- A driving saddle in a second colour on a toy horse's back, with an upright rein eye about 3 mm wide.
- Datum: the crank axis on the horse's middle plane; heights are above it, lengths along the back.
- Seat: a notch 11.4 mm long, centred on the datum, its floor at 8.3 mm. The body is 11 mm wide there.
- At each end of the notch is a pocket 2.1 mm wide, 1.5 mm high and 1.45 mm deep, centred at 9.6 mm height.
- The body closes from both sides round the saddle.
- Discs turn beside it, 7.3 mm from the middle plane.
- The eye stands 2 mm ahead of the datum.
- The space under the saddle stays open for wing roots.
- Handling loads only; 100,000 needed a year.

The closing body can do the fastening, so the saddle needs only a tongue at each end. Each is 1.8 mm wide and reaches 1.15 mm into its pocket. The saddle cannot lift out until the body is opened.

I mould it in ABS and draw it along the back, parted through the eye. That lets one plain tool form the eye's hole, the hollow underneath and both tongues. The arch is 11 mm wide to match the flanks, which leaves 1.8 mm to the turning discs. Its wall is 1.3 mm, with a keel down the middle that runs out into the tongues. It is 11.1 mm long, for 0.15 mm of room at each end of the notch. The loop is 2.6 mm thick, with 2.2 mm beside the eye, because a child will pick the horse up by it.

The part in build123d (millimetres):

```python
"""Saddle. Drawn with Z along the horse's back, from the middle of its loop."""

from math import radians, tan
from build123d import *

WALL = 1.2
DRAFT, SEAT_DRAFT = 1.5, 0.6  # degrees
GAP = 0.15  # between faces that pass each other
FLANK = 5.5
NOTCH_HALF, NOTCH_Y = 5.7, 8.3  # seat of the saddle
SADDLE_TOP, SADDLE_R, SKIRT = 12.3, 2.5, NOTCH_Y + 0.1
LOOP_X, LOOP_T, LOOP_W, LOOP_TOP = -2, 2.6, 7.4, 18
LOOP_EYE = (3, 3.2)
TONGUE_W, TONGUE_H, TONGUE_Y, TONGUE_OUT = 2, 1.4, 9.6, 1.3
UP = (Align.CENTER, Align.CENTER, Align.MIN)
DOWN = (Align.CENTER, Align.CENTER, Align.MAX)


class Block(BasePartObject):
    """A rectangular block with draft, of this size at its root and narrowing toward its tip."""

    def __init__(self, length, width, root, tip, draft=DRAFT, corner=0.0, mode=Mode.ADD):
        with BuildPart() as block:
            for z, less in ((root, 0), (tip, abs(tip - root) * tan(radians(draft)))):
                with BuildSketch(Plane.XY.offset(z)):
                    if corner:
                        RectangleRounded(length - 2 * less, width - 2 * less, corner - less)
                    else:
                        Rectangle(length - 2 * less, width - 2 * less)
            loft(ruled=True)
        super().__init__(block.part, mode=mode)


ends = (-NOTCH_HALF + GAP - LOOP_X, NOTCH_HALF - GAP - LOOP_X)
with BuildPart() as saddle:
    for end in ends:
        with Locations((0, SADDLE_TOP - FLANK)):
            Block(2 * FLANK, 2 * FLANK, 0, end, SEAT_DRAFT, SADDLE_R)
            Block(2 * (FLANK - WALL - 0.1), 2 * (FLANK - WALL - 0.1), 0, end, -SEAT_DRAFT, SADDLE_R - WALL, mode=Mode.SUBTRACT)
        with Locations((0, SKIRT - FLANK)):
            Block(4 * FLANK, 2 * FLANK, 0, end, -SEAT_DRAFT, mode=Mode.SUBTRACT)
        with Locations((0, TONGUE_Y + 0.6)):  # the keel runs out in a tongue at each end
            Block(TONGUE_W, TONGUE_H + 1.2, 0, end, SEAT_DRAFT)
        with Locations((0, TONGUE_Y + 0.05, end)):
            Box(TONGUE_W - 0.2, TONGUE_H - 0.1, TONGUE_OUT, align=UP if end > 0 else DOWN)
    with BuildSketch() as loop:
        with Locations((0, SADDLE_TOP - 0.9)):
            Rectangle(LOOP_W, LOOP_TOP - SADDLE_TOP + 0.9, align=(Align.CENTER, Align.MIN))
        fillet(loop.vertices().group_by(Axis.Y)[-1], 1.2)
        with Locations((0, (SADDLE_TOP + LOOP_TOP) / 2 - 0.3)):
            RectangleRounded(*LOOP_EYE, 1, mode=Mode.SUBTRACT)
    extrude(amount=LOOP_T / 2, both=True)
    fillet([e for e in saddle.edges() if abs(abs(e.center().Z) - LOOP_T / 2) < 0.01 and e.center().Y > SADDLE_TOP + 0.5], 0.3)

result = saddle.part
```
